Job: shield the motor and switches of a cage gripper from hands and cage tubes. Indoors, often knocked. Quantity: 60 a year.

Datum is the hook's pivot at zero stroke, y rearward, z up, x left.

- Motor: 32 across, axis at z -30, ending at y 23.
- Two cheeks, outer faces at x ±24.5, rise to z 31, run out through the back above z -14, and carry M3 standoffs that end at x ±51.5, at (y, z) = (16, -46) and (-12, 24).
- An M16 cable socket goes in the left side at (1, -32).
- The hook, 38.4 wide, runs 26 out through the back, and needs room from z -20 upward. Its pivot screws' heads, 10 across, reach x ±29.2.
- A jaw beam lies over the box from z 31, and fills x ±19.5 behind y 24.

The front stays open toward the carriage. That ends at y -26, with its outer faces at x ±48, and the gripper pitches 10 degrees each way against it, about (y, z) = (-81, 19).

Knocks and bare edges call for a tough sheet that needs no paint, so I use 1.5 mm stainless 304, laser-cut and bent. The box is 106 wide, 46 deep and 85 high. Its sides are folded first, then top and bottom over them, which closes the corners without welding. The floor starts at y -8, 13 behind the sides' front edges, and so stays 4 clear of the carriage when the hook pitches down.

The width follows from the standoffs: their ends at 51.5 meet the inner faces, and four M3 screws hold the box. The back wall's inner face lies half a millimetre behind the motor.

For the hook and the cheeks, a window 50.8 wide is cut from z -24 up through the top and on to its front edge, so the jaw beam also finds room. Around the pivot's height the back wall opens to 60, and the screw heads pass with 0.8 at each side. Widening only that strip keeps more of the back closed. The left side has a 16.2 hole for the socket.

CAD program (CadQuery, mm):

```python
"""Gripper box. The brief's datum, the hook's pivot, lies at (0, 387, 104) here; the axes point the same ways."""

import cadquery as cq

CLEARANCE = {3: 3.4, 4: 4.5, 5: 5.5, 6: 6.6, 8: 9, 10: 11}
SCREW_Z = 104
JAW_X = (25, 53)
BOX_X, BOX_Y, BOX_Z, BOX_T, BOX_WINDOW_Z, BOX_FLOOR_Y = 53, (366, 412), (50, 135), 1.5, 80, 379
BOX_SCREWS = [(403, 58), (375, 128)]
BOX_SOCKET = (388, 72)


def block(x, y, z):
    """A box between two values on each axis."""
    return cq.Workplane("XY", origin=(x[0], y[0], z[0])).box(
        x[1] - x[0], y[1] - y[0], z[1] - z[0], centered=False
    )


t, (low, top), (front, back) = BOX_T, BOX_Z, BOX_Y
corner, wide = 2 * t, JAW_X[0] + 0.4

# the back and the two sides
z = (low + corner, top - corner)
inside = block((-BOX_X + t, BOX_X - t), (front, back - t), z).edges("|Z and >Y").fillet(t)
walls = block((-BOX_X, BOX_X), (front, back), z).edges("|Z and >Y").fillet(2 * t).cut(inside)

# the back's bends into the floor and the top
x = (-BOX_X + corner + t, BOX_X - corner - t)
inside = block(x, (BOX_FLOOR_Y, back - t), (low + t, top - t)).edges("|X and >Y").fillet(t)
bends = block(x, (BOX_FLOOR_Y, back), (low, top)).edges("|X and >Y").fillet(2 * t).cut(inside)

box = walls.union(bends)
for y, z in ((BOX_FLOOR_Y, low), (front, top - t)):  # the flanges widen to close the corners
    box = box.union(block((-BOX_X, BOX_X), (y, back - corner - t), (z, z + t)))

window = block((-wide, wide), (front, back), (BOX_WINDOW_Z, top)).edges("|Y and <Z").fillet(3)
box = box.cut(window)

# the pivot screws' heads pass here
heads = block((-wide - 4.6, wide + 4.6), (back - t, back), (SCREW_Z - 8, SCREW_Z + 8)).edges("|Y").fillet(3)
box = box.cut(heads)

screws = cq.Workplane("YZ").pushPoints(BOX_SCREWS).circle(CLEARANCE[3] / 2).extrude(BOX_X, both=True)
socket = cq.Workplane("YZ").center(*BOX_SOCKET).circle(16.2 / 2).extrude(BOX_X)
box = box.cut(screws).cut(socket)

result = box
```
